Inside a robot's arm a balancing spring hangs from one pin, which this part is.

- The spring's eye is 25 mm thick and needs 0.5 mm of play on each side. Its drawn-cup needle bearing, 30 × 37 × 24, has no inner ring.
- The pin stands out from a cast aluminium boss, 62 mm deep, which may be bored and tapped from the eye's side. The eye swings next to the boss's face.
- An elbow rod passes 75 mm from that face, and swings aside as the forearm turns.
- Load: up to 16.5 kN across the pin, always pulling down the arm, while the eye rocks through a few degrees.
- The eye must not slide off, and the pin must come out for service. Even with the arm upright the spring pulls with about 4 kN; two M12 jack screws in the balancer's cap then hold it compressed and take its load off the pin.
- Greased for life; 300 a year.

With no inner ring, the needles run on the pin itself, so its surface must be as hard as a bearing race. I turn it from 100Cr6, harden it to 60 HRC and grind it to 29.99 mm.

The journal is 26 mm long: the eye and its play. A head of 44 × 4 mm keeps the eye on. The other 36 mm sit in the boss, because aluminium needs a long seat under an overhung load.

The load acts 13 mm from the boss, which makes 215 N·m. An M12 screw runs through the pin's 13.5 mm bore, leaving a section modulus of 2,540 mm³ and 84 MPa in bending. The screw pulls the pin against the floor of its seat and comes out from the same side as the eye. Its head is sunk in the pin, so the whole thing ends 30 mm from the boss, well clear of the rod.

To leave boss and eye the pin travels 62 mm, which takes its end to 92 mm, 17 mm past the rod's near face. So before the screw is loosened, the forearm is turned until the rod stands aside, and the jack screws take the spring's load off the pin.

The model, in build123d:

```python
"""Hook pin."""

from collections import namedtuple
from math import atan2, cos, degrees, radians, sin
from build123d import *

Metric = namedtuple("Metric", "pitch core clear sink head key")
METRIC = {3: Metric(0.5, 2.5, 3.4, 6.2, 5.5, 2.5), 4: Metric(0.7, 3.3, 4.5, 7.6, 7, 3), 5: Metric(0.8, 4.2, 5.5, 9.5, 8.5, 4),
          6: Metric(1, 5, 6.6, 11, 10, 5), 8: Metric(1.25, 6.8, 9, 15, 13, 6), 10: Metric(1.5, 8.5, 11, 18, 16, 8),
          12: Metric(1.75, 10.2, 13.5, 20, 18, 10), 16: Metric(2, 14, 17.5, 26, 24, 14), 20: Metric(2.5, 17.5, 22, 33, 30, 17)}
Screws = namedtuple("Screws", "d length seats kind", defaults=["ISO4762"])
AXES = {"X": Vector(1, 0, 0), "Y": Vector(0, 1, 0), "Z": Vector(0, 0, 1)}


def across(axis, at):
    """The sketch plane across an axis: (y, z) for X, (x, z) for Y, (x, y) for Z."""
    return {"X": Plane.YZ.offset(at), "Y": Plane.XZ.offset(-at), "Z": Plane.XY.offset(at)}[axis]


def toward(side):
    return AXES[side[1]] * (1 if side[0] == "+" else -1)


def seats(side, at, points):
    """Places on a face that looks toward side."""
    return [Plane(across(side[1], at).from_local_coords(tuple(p)), z_dir=toward(side)).location for p in points]


def polar(radius, angle, centre=(0, 0)):
    return centre[0] + radius * cos(radians(angle)), centre[1] + radius * sin(radians(angle))


def polygon(points):
    return Face(Wire.make_polygon([tuple(p) for p in points]))


def chamfered(profile):
    """The points of a turned section; a corner (radius, z, size) is chamfered."""
    points = []
    for before, here, after in zip(profile[-1:] + profile, profile, profile[1:] + profile[:1]):
        if len(here) == 2:
            points.append(here)
        else:
            points += [polar(here[2], degrees(atan2(p[1] - here[1], p[0] - here[0])), here) for p in (before, after)]
    return points


def section(profile):
    return Plane.XZ * polygon(chamfered(profile))


LINK_THICK = 25
LINK_PLAY = 0.5
PIN_D = 30
Pin = namedtuple("Pin", "d depth journal head_d head screw")
ANCHOR_PIN, HOOK_PIN = (Pin(PIN_D - 0.01, depth, LINK_THICK + 2 * LINK_PLAY, 44, 4, Screws(12, length, seats("+Z", 10, [(0, 0)]))) for depth, length in ((18, 40), (36, 70)))


def pin_profile(pin):
    size, r, top, seat = METRIC[pin.screw.d], pin.d / 2, pin.journal + pin.head, pin.screw.seats[0].position.Z
    return [(size.clear / 2, -pin.depth), (r, -pin.depth, 1), (r, pin.journal), (pin.head_d / 2, pin.journal), (pin.head_d / 2, top, 1),
            (size.sink / 2, top, 0.5), (size.sink / 2, seat), (size.clear / 2, seat)]


pin = HOOK_PIN

with BuildPart() as part:
    revolve(section(pin_profile(pin)), Axis.Z)

result = part.part
```
